We need the long member of the drone's landing leg, between the swinging socket at the top and the fitting that holds the skid. Two per aircraft, 8,000 a year.

Take the floor of the upper socket as datum and measure down the leg. The upper socket is a split clamp of 25.1 mm bore and ends at 31 mm. The skid fitting's bore is also 25.1 mm; it begins at 337 mm and its floor is at 358 mm. Glue holds the leg there, and two opposed M2.5 screws in the fitting, at 346 mm, can reach in to secure it. The skid's axis is at 369 mm. A two-part spring collar of 25 mm bore clamps round the leg at 165 mm.

With the gear down the leg stands 25° off upright, and a loaded aircraft puts 55 N straight up on the skid, with no grip from the floor. A servo lifts the leg in flight, so every gram at the lower end counts.

The 55 N at the skid has 23 N across the leg. From the skid's axis to the clamp's mouth is 338 mm, so bending peaks there at 7.9 N·m.

A thin, wide tube carries that with the least mass. The sockets set 25 mm outside; a 1 mm wall gives a section modulus of 435 mm³ and 18 MPa. In phenolic laminate it weighs under 40 g and costs little, since it is simply sawn to 358 mm to reach both socket floors.

One 2.6 mm hole goes right through, 12 mm from the lower end. The tips of the fitting's two screws enter it from both sides and hold the leg even if the glue lets go. The upper end stays plain, because the split clamp grips it all round.

The laminate is not very stiff: the leg bends about 8 mm under the full load, which spreads the skids.

The part in build123d (millimetres):

```python
"""Leg tube. z runs up from its lower end, which stands on the floor of the skid fitting (the tee); the upper socket's floor is at z = 358."""

from build123d import *

TUBE_WALL = 1
LEG_L = 386
LEG_TUBE_D = 25
LEG_SOCKET_FLOOR = 17
TEE_FLOOR = 11
TEE_SCREW_Z = 23
TEE_PIN_HOLE = 2.6  # the tips of the tee's screws pin the leg
LEG_TUBE_L = LEG_L - LEG_SOCKET_FLOOR - TEE_FLOOR


def tube(d, length, wall=TUBE_WALL):
    with BuildPart() as part:
        with BuildSketch():
            Circle(d / 2)
            Circle(d / 2 - wall, mode=Mode.SUBTRACT)
        extrude(amount=length)
    return part.part


with BuildPart() as part:
    add(tube(LEG_TUBE_D, LEG_TUBE_L))
    with Locations(Location((0, 0, TEE_SCREW_Z - TEE_FLOOR), (90, 0, 0))):
        Hole(TEE_PIN_HOLE / 2)

result = part.part
```
